- An open-fronted housing on the side of a quadcopter's arm, for the user's own circuit board of 40 x 12 x 4.5 mm.
- Datum: the arm tube's axis at the housing's middle; x outward along the tube, y sideways toward the housing, z up.
- Tube: 25 mm outside, with a 3.4 mm hole across it at x -5.5. On its far side a matching housing holds an M3 lock nut, seated 17.5 mm from the axis.
- Lid: lies on the plane y 29.8. Its outline runs through (±12, ±26), (±17.5, 0) and (±1, ±27) in x and z. Its four 2 mm screws stand at x ±9.3, z ±17.3.
- Leads may arrive from either end of the arm.
- Air: rotor wash from above, up to 40 °C, dry.
- Load: vibration up to 270 Hz and its own clamp.
- Keep within z -30 and 36, between ground and propeller.
- 12,000 a year.

The board needs a flat floor, so nothing of the fastening may stand in the bay. The floor's inner face lies at y 24.5, which leaves 5.3 mm under the lid. The clamping bolt's head sinks into a 6.2 mm well and seats at y 17.5, so its top stays 4 mm below the floor. The two seats are 35 mm apart and the nut is 4 mm high, so a stock M3 x 40 bolt fits.

A saddle 9.6 mm long and 21 mm high is hollowed to the tube's radius, so the housing can't rock. Pockets above and below its bolt boss keep the walls thin.

Glass-filled nylon is moulded with 1.5 mm walls and 1° of draft, 0.6° on the saddle. Four screw bosses, ribbed to the wall, leave 13.8 mm between them for the board. Lengthwise the bay measures almost 50 mm and the board 40, so nothing there keeps it from sliding. Double-sided tape, at most 0.5 mm thick and no longer than the board, therefore holds it to the middle of the floor, which leaves 0.3 mm under the lid. The clamping bolt is tightened first, since the board then covers its head. Windows in the floor at both waists admit leads. Slots in the top let the wash in. Those low in the floor, from z -24 to -11.5, let it out. The board reaches down to z -20 and would cover them completely if they ended there, so they run on until 4 mm of each stays open below it. A cradle beside the saddle can hold a 10 mm capacitor.

CAD program (build123d, mm):

```python
"""Right pod, on the arm's right as seen looking outward. It is built toward +y and mirrored at the end, so the brief's y is -y in the result."""

import functools
import math
from build123d import *

SIDES = (1, -1)
INWARD = (0, -1, 0)
DRAFT = 1
M3_CLEAR = 3.4
TUBE_D = 25
POD_X = 120.5
POD_BOLT_X = 115
BLOCK_DRAFT = 0.6
POD_WAIST, POD_END_W, POD_CORNER_Z, POD_PEAK_Z = 35, 24, 26, 27
POD_Y0, POD_Y1, POD_WALL = 23, 29.8, 1.5
POD_SCREW_X, POD_SCREW_Z, POD_BOSS_D, POD_PILOT, POD_PILOT_DEPTH = 9.3, 17.3, 4.6, 1.7, 5.2
POD_SCREWS = [(a * POD_SCREW_X, b * POD_SCREW_Z) for a in SIDES for b in SIDES]
VENT_W = 2
VENT_PITCH = 5
VENT_Z0 = -24  # 4 mm past the board's lower end, so that the wash gets out
TOP_VENT_L = 3.6
TOP_VENT_PITCH = 5.5
SADDLE_X, SADDLE_L, SADDLE_H, SADDLE_Y, SADDLE_WALL, SADDLE_BOSS_D = POD_BOLT_X - POD_X, 9.6, 21, 8, 1.8, 8.6
BOLT_SEAT_Y = 17.5
HEAD_ROOM_D = 6.2
CAN_D = 10
CAN_X = 4
CAN_Y, CRADLE_PLAY, CRADLE_WALL, CRADLE_Z = (TUBE_D / 2 + POD_Y0) / 2, 0.1, 1.4, (-6, 8.5)
PHASE_WINDOW_X, PHASE_WINDOW_Z, SUPPLY_WINDOW_X, SUPPLY_WINDOW_Z = -10.4, (-6, 6), 9, (-13, 6)  # from here to the wall the floor is open for the leads
NOTCH_X, NOTCH_H = 12.3, 5


def drafted(sketch, pull, height, angle):
    """The sketch drawn out along pull, its walls leaning in by angle (out, if negative)."""
    solids = []
    for face in sketch.faces():
        prism = Solid.extrude(face, Vector(pull) * height)
        walls = [wall for wall in prism.faces() if abs(wall.normal_at().dot(Vector(pull))) < 0.01]
        solids.append(prism.draft(walls, Plane(face.center(), z_dir=pull), angle))
    return solids


def across(y):
    """A sketch plane at y with the sketch's axes along x and z; its normal points to -y."""
    return Plane.XZ.offset(-y)


def pod_outline(y, inset=0):
    half = [(POD_END_W / 2, -POD_CORNER_Z), (POD_WAIST / 2, 0), (POD_END_W / 2, POD_CORNER_Z), (1, POD_PEAK_Z), (-1, POD_PEAK_Z)]
    with BuildSketch(across(y)) as outline:
        Polygon(*half, *[(-x, -z) for x, z in half], align=None)
        if inset:
            offset(amount=-inset, kind=Kind.INTERSECTION)
        fillet(outline.vertices().filter_by(lambda v: abs(v.Y) > 1 and abs(v.X) > 2), 2 - inset)
    return outline.sketch


def pod_vents(y, top):
    with BuildSketch(across(y)) as vents:
        with Locations((0, (VENT_Z0 + top) / 2)), GridLocations(VENT_PITCH, 0, 3, 1):
            SlotOverall(top - VENT_Z0, VENT_W, rotation=90)
    return vents.sketch


def pod_top_vents(length):
    with BuildPart() as vents:
        with BuildSketch(Plane.XY.offset(POD_CORNER_Z - POD_WALL - 1)):
            with Locations((0, POD_Y0 + POD_WALL + 0.3 + TOP_VENT_L / 2)), GridLocations(TOP_VENT_PITCH, 0, 3, 1):
                RectangleRounded(VENT_W, TOP_VENT_L, 0.5)
        extrude(amount=length)
    return vents.part


def saddle_room(length):
    """The pockets in the saddle above and below its boss, widening toward their mouths at the inboard end."""
    with BuildSketch(Plane.YZ.offset(SADDLE_X + SADDLE_L / 2 - 2 * SADDLE_WALL + 1)) as section:
        with Locations((POD_Y0 - 0.2, 0)):
            Rectangle(POD_Y0, SADDLE_H - 2 * SADDLE_WALL - 0.6, align=(Align.MAX, Align.CENTER))
        Circle(TUBE_D / 2 + SADDLE_WALL + 0.2, mode=Mode.SUBTRACT)
        Rectangle(3 * POD_Y1, SADDLE_BOSS_D, mode=Mode.SUBTRACT)
    return drafted(section.sketch, (-1, 0, 0), length, -BLOCK_DRAFT)


def can_room():
    """The cradle's trough, open toward the tube and at both ends."""
    r = CAN_D / 2 + CRADLE_PLAY
    flare = r + CAN_Y * math.tan(math.radians(DRAFT))
    with BuildPart() as room:
        with BuildSketch():
            with BuildLine():
                ThreePointArc((CAN_X - r, CAN_Y), (CAN_X, CAN_Y + r), (CAN_X + r, CAN_Y))
                Polyline((CAN_X + r, CAN_Y), (CAN_X + flare, 0), (CAN_X - flare, 0), (CAN_X - r, CAN_Y))
            make_face()
        extrude(amount=SADDLE_H, both=True)
    return room.part


@functools.cache
def pod_body():
    """What both pods share, as the left one."""
    floor = POD_Y0 + POD_WALL
    with BuildPart() as pod:
        add(drafted(pod_outline(POD_Y1), INWARD, POD_Y1 - POD_Y0, DRAFT))
        add(drafted(pod_outline(POD_Y1, POD_WALL), INWARD, POD_Y1 - floor, DRAFT), mode=Mode.SUBTRACT)
        with BuildSketch(across(POD_Y0), mode=Mode.PRIVATE) as saddle:  # with the cradle at its outboard end
            with Locations((SADDLE_X, 0)):
                RectangleRounded(SADDLE_L, SADDLE_H, 1)
            with Locations((CAN_X, sum(CRADLE_Z) / 2)):
                Rectangle(CAN_D + 2 * (CRADLE_PLAY + CRADLE_WALL), CRADLE_Z[1] - CRADLE_Z[0])
        add(drafted(saddle.sketch, INWARD, POD_Y0 - SADDLE_Y, BLOCK_DRAFT))
        Cylinder(TUBE_D / 2, POD_WAIST, rotation=(0, 90, 0), mode=Mode.SUBTRACT)
        add([can_room(), *saddle_room(SADDLE_L)], mode=Mode.SUBTRACT)
        with BuildSketch(across(POD_Y1), mode=Mode.PRIVATE) as bosses:  # each tied to the wall by a rib
            for x, z in POD_SCREWS:
                with Locations((x, z)):
                    Circle(POD_BOSS_D / 2)
                with Locations((x + math.copysign(1.9, x), z)):
                    Rectangle(3.8, POD_WALL)
        add(drafted(bosses.sketch, INWARD, POD_Y1 - floor + 0.2, -DRAFT))
        with BuildSketch(across(POD_Y1)):
            with Locations(*POD_SCREWS):
                Circle(POD_PILOT / 2)
        extrude(amount=POD_PILOT_DEPTH, mode=Mode.SUBTRACT)
        extrude(pod_vents(floor, -SADDLE_H / 2 - 1), amount=POD_WALL, mode=Mode.SUBTRACT)
        add(pod_top_vents(2 * POD_WALL + 2), mode=Mode.SUBTRACT)
        with BuildSketch(across(floor)):  # windows for the leads, one at each waist
            for x, (low, high) in ((PHASE_WINDOW_X, PHASE_WINDOW_Z), (SUPPLY_WINDOW_X, SUPPLY_WINDOW_Z)):
                with Locations((x + math.copysign(POD_WAIST / 4, x), (low + high) / 2)):
                    RectangleRounded(POD_WAIST / 2, high - low, 1.5)
            add(across(floor).to_local_coords(pod_outline(floor, POD_WALL + 0.15)), mode=Mode.INTERSECT)
        extrude(amount=POD_WALL, mode=Mode.SUBTRACT)
        with BuildSketch(across(POD_Y1)):
            with Locations((-POD_WAIST / 2, 0)):
                Rectangle(2 * (POD_WAIST / 2 - NOTCH_X), NOTCH_H)
        extrude(amount=POD_Y1 - POD_Y0 + 0.5, taper=3, mode=Mode.SUBTRACT)
        with BuildSketch(across(floor)), Locations((SADDLE_X, 0)):
            Circle(M3_CLEAR / 2 + 0.1)
        extrude(amount=floor - SADDLE_Y, taper=BLOCK_DRAFT, mode=Mode.SUBTRACT)
    return pod.part


with BuildPart() as pod:
    add(pod_body())
    with BuildSketch(across(POD_Y0 + POD_WALL)), Locations((SADDLE_X, 0)):
        Circle(HEAD_ROOM_D / 2)
    extrude(amount=POD_Y0 + POD_WALL - BOLT_SEAT_Y, taper=DRAFT, mode=Mode.SUBTRACT)
    mirror(about=Plane.XZ, mode=Mode.REPLACE)

result = pod.part
```
